Two separate air streams, each up to 7 bar, cross a flat joint between the head of a spray gun and the sprayhead in front of it. They must not mix or leak out. Only air gets here.

Measured from the spray axis:

- The head's recess is 33.2 mm in diameter.
- Stream one passes anywhere inside 20 mm diameter.
- Stream two leaves the head from a groove 3.5 mm wide on a 13.25 mm radius, and enters six 2.5 mm holes on the same radius, 60° apart, two of them level with the axis.
- A 3 mm dowel crosses the joint at the top, also at 13.25 mm.

Metal stops elsewhere fix the gap between the faces at 1.6 mm, give or take about 0.1 mm. The joint is opened for cleaning and the seal used again. 1,500 a year, please.

A single flat ring does both jobs: its inner band separates the streams and its outer band seals to the outside. I use FKM rubber sheet, 2 mm thick. In the 1.6 mm gap it is squeezed 0.4 mm, or 20%, so 0.1 mm of error either way still leaves 0.3 mm. Thin hard sheet couldn't follow that. Rubber sheet sold as 2 mm can itself be 0.2 mm thin, though, which in the widest gap would leave only 0.1 mm. So each sheet is gauged before cutting and used only if it is 1.9 to 2.1 mm thick; the squeeze is then at least 0.2 mm, or about 10%.

It is 32.8 mm outside, which drops into the recess with 0.2 mm all round, and 20 mm inside.

Seven 3.2 mm holes lie on the 13.25 mm radius: six for air and one for the dowel. The air holes are 0.7 mm larger than those they feed, so rubber that bulges under squeeze doesn't choke them. The narrowest web, outside the holes, is 1.55 mm.

With one thickness and round holes only, it is cut in one stroke of a steel-rule die.

The model, in CadQuery:

```python
"""Gasket."""

import cadquery as cq

GASKET_T = 2
SPRAYHEAD_D = 33.1
ATOM_ROOM_D = 20
FAN_R = 13.25
KEY_HOLE = 3.2
GASKET_D = SPRAYHEAD_D - 0.3

gasket = (
    cq.Workplane("YZ")
    .circle(GASKET_D / 2)
    .circle(ATOM_ROOM_D / 2)
    .polarArray(FAN_R, 0, 360, 6)  # fan air
    .circle(KEY_HOLE / 2)
    .moveTo(0, FAN_R)
    .circle(KEY_HOLE / 2)
    .extrude(GASKET_T)
)

result = gasket
```
